A robot's carriage runs on two rails, each on a line of beams. This beam carries one rail over the first half of the track.

- It fits between two welded end flanges 3,880 mm apart. Positions below run from its left end.
- Five posts, 120 mm square, are welded under it at 245, 1,115, 1,985, 2,855 and 3,725 mm.
- A rail bar 45 mm wide is welded along the middle of its top, and a rack bar to its inner side.
- The rail brings up to 24 kN down.
- A sheet cover takes M5 screws on top, 40 mm inside the centre line, at 133, 633, 1,133, 1,440, 1,940, 2,440, 2,747, 3,247 and 3,747 mm.
- A switch strip takes M5 screws 40 mm outside it, at 695, 775, 1,105, 1,435 and 1,765 mm.
- An M5 earth screw enters the inner side at 3,540 mm, 80 mm below the top.
- Indoor use; 60 a year.

The beam has to bridge 870 mm between posts and offer flat faces for two welded bars. A square tube does both, and at 120 mm it matches the posts, so their walls line up.

With all 24 kN at mid-span the moment is 24 × 0.87 / 4 = 5.2 kN m. A 120 x 120 x 5 tube has a section modulus of about 81 cm³, which gives 65 MPa. S235 carries that with room to spare and welds easily.

The tube is sawn to 3,880 mm, then drilled and tapped in a jig. The 5 mm wall holds six turns of M5 thread, enough for covers and switch strip, so no nuts are needed inside a closed tube. The two rows on top lie 40 mm either side of the centre line, clear of the 45 mm rail bar and still on the flat between the rounded corners. Four M8 threads in a 40 mm square sit on the outer side near the left end, spare for a bracket.

The model, in CadQuery:

```python
"""Near beam A. The origin is the middle of the tube: its left end, seen from the outer side, is at x = -1940, its top at z = 60 and its inner side at y = 60."""

import cadquery as cq

TRACK_START = -1560
MODULE_A_LONG = 3920
TUBE = 120
TUBE_R = 10
BEAM_WALL = 5
GAUGE = 330
FLANGE_T = 20
BUFFER_LONG = 105
COVERS = 3
COVER_SCREW_Y = 290
COVER_PITCH = 500
RISER_X = (-380, 0, 380)
RISER_LONG = 150
STRIKER_LONG = 90
TRAVEL_START = TRACK_START + BUFFER_LONG - RISER_X[0] + RISER_LONG / 2 + STRIKER_LONG
SWITCH_X = 105
SLOW_ZONE, DOG_BOLTS, SLOW_DOG_PITCH = 1050, 80, 330
EARTH_X = 2000

SLOW_DOG_BOLTS = [-DOG_BOLTS / 2, DOG_BOLTS / 2, *range(DOG_BOLTS // 2 + SLOW_DOG_PITCH, SLOW_ZONE, SLOW_DOG_PITCH)]
DOG_Y = -GAUGE - 40
DOG_X = SWITCH_X + TRAVEL_START  # where the switch stands as the buffers are touched

middle = TRACK_START + MODULE_A_LONG / 2
long = MODULE_A_LONG - 2 * FLANGE_T
hole_depth = BEAM_WALL + 1

covers = [(i * MODULE_A_LONG / COVERS + k * COVER_PITCH, GAUGE - COVER_SCREW_Y) for i in (-1, 0, 1) for k in (-1, 0, 1)]
dogs = [(DOG_X - middle + u, DOG_Y + GAUGE) for u in SLOW_DOG_BOLTS]

bore = (
    cq.Workplane("XY")
    .box(long, TUBE - 2 * BEAM_WALL, TUBE - 2 * BEAM_WALL)
    .edges("|X")
    .fillet(TUBE_R - BEAM_WALL)
)
beam = cq.Workplane("XY").box(long, TUBE, TUBE).edges("|X").fillet(TUBE_R).cut(bore)

screws = (
    cq.Workplane("XY", origin=(0, 0, TUBE / 2))
    .pushPoints(covers + dogs)
    .circle(5 / 2)
    .extrude(-hole_depth)
)
earth_screw = (
    cq.Workplane("XZ", origin=(EARTH_X - middle, TUBE / 2, -20))
    .circle(5 / 2)
    .extrude(hole_depth)
)
bracket_threads = (
    cq.Workplane("XZ", origin=(60 - MODULE_A_LONG / 2, -TUBE / 2, 18))
    .rarray(40, 40, 2, 2)
    .circle(8 / 2)
    .extrude(-hole_depth)
)

result = beam.cut(screws).cut(earth_screw).cut(bracket_threads)
```
